- Joins the two rear casters of an outdoor robot and rocks on a middle pivot, so that all wheels stay on uneven ground.
- Datum: pivot centre; x across, y along the pivot, z up.
- Pivot: 16 mm pin between two hangers 40 mm apart, in two flanged bushes, 18 outside and 12 long with 1 mm flanges.
- Casters: M16 studs, 65 long, upward at x = ±170; their heads seat at z = -20.
- Travel: 5 degrees each way, ended by two rubber buffers, 30 in diameter and 40 high with 13 mm M8 studs, against a flat frame member at z = 72.
- Load: 1.2 kN at the pivot, shared by the casters; on a stop, one caster may carry it all.
- Rain, dirt; 50 a year.

A straight bar meets every interface, so I mill it from 6061-T6 flat bar, 377 mm long with round ends. The width is 37 mm: with both bush flanges it fills 39 of the 40 mm between the hangers. The height is 40 mm, which puts the caster seats at z = -20 and leaves 25 mm of stud for a washer and locknut.

Bending is worst at the pivot: 600 N × 170 mm = 102 N m. With the 18 mm bore taken out, the section gives 11 MPa, so the fits set the size and strength doesn't.

The buffers stand on top at x = ±125. Their tops are then 12 mm below the frame member, and their outer edges, 140 mm out, rise 12 mm at 5 degrees. Their M8 threads are 16 mm deep. The bush bore is H7 and runs straight through, so both bushes line up. The bush bore and the casters' holes have 0.3 mm lead-ins.

CAD program (build123d, mm):

```python
"""Caster beam."""

from build123d import *

CUT = Mode.SUBTRACT
pitch = {3: 0.5, 4: 0.7, 5: 0.8, 6: 1.0, 8: 1.25, 10: 1.5, 12: 1.75, 16: 2.0}
tap_drill = {3: 2.5, 4: 3.3, 5: 4.2, 6: 5.0, 8: 6.8, 10: 8.5}
clear = {3: 3.4, 4: 4.5, 5: 5.5, 6: 6.6, 8: 9.0, 10: 10.5, 16: 16.5}
lead_in = 0.3


def pair(x, y):
    return [(x, y), (-x, y)]


caster_x = 170
beam_w = 37
beam_h = 40
bush_d = 18
buffer_x = 125
stud_d = 16


def level(z):
    return Plane.XY.offset(z)


def circles(plane, spots, d):
    with BuildSketch(plane) as sketch:
        with Locations(*spots):
            Circle(d / 2)
    return sketch.sketch


def slots(plane, spots, length, width, rotation=0):
    with BuildSketch(plane) as sketch:
        with Locations(*spots):
            SlotOverall(length, width, rotation=rotation)
    return sketch.sketch


def blind_thread(plane, spots, d, depth):
    """A tapped hole against the plane's normal, drilled three pitches deeper."""
    extrude(circles(plane, spots, d), -depth, mode=CUT)
    extrude(circles(plane, spots, tap_drill[d]), -depth - 3 * pitch[d], mode=CUT)


def mouths(part, d):
    """The edges of a piece's bores of one diameter."""
    return part.edges().filter_by(lambda edge: edge.geom_type == GeomType.CIRCLE and abs(edge.radius - d / 2) < 0.001)


buffer_thread_depth = 16

with BuildPart() as part:
    extrude(slots(Plane.XY, [(0, 0)], 2 * caster_x + beam_w, beam_w), beam_h / 2, both=True)
    extrude(circles(Plane.XY, pair(caster_x, 0), clear[stud_d]), beam_h, both=True, mode=CUT)
    extrude(circles(Plane.XZ, [(0, 0)], bush_d), beam_w, both=True, mode=CUT)
    chamfer(mouths(part, clear[stud_d]) + mouths(part, bush_d), lead_in)
    blind_thread(level(beam_h / 2), pair(buffer_x, 0), 8, buffer_thread_depth)

result = part.part
```
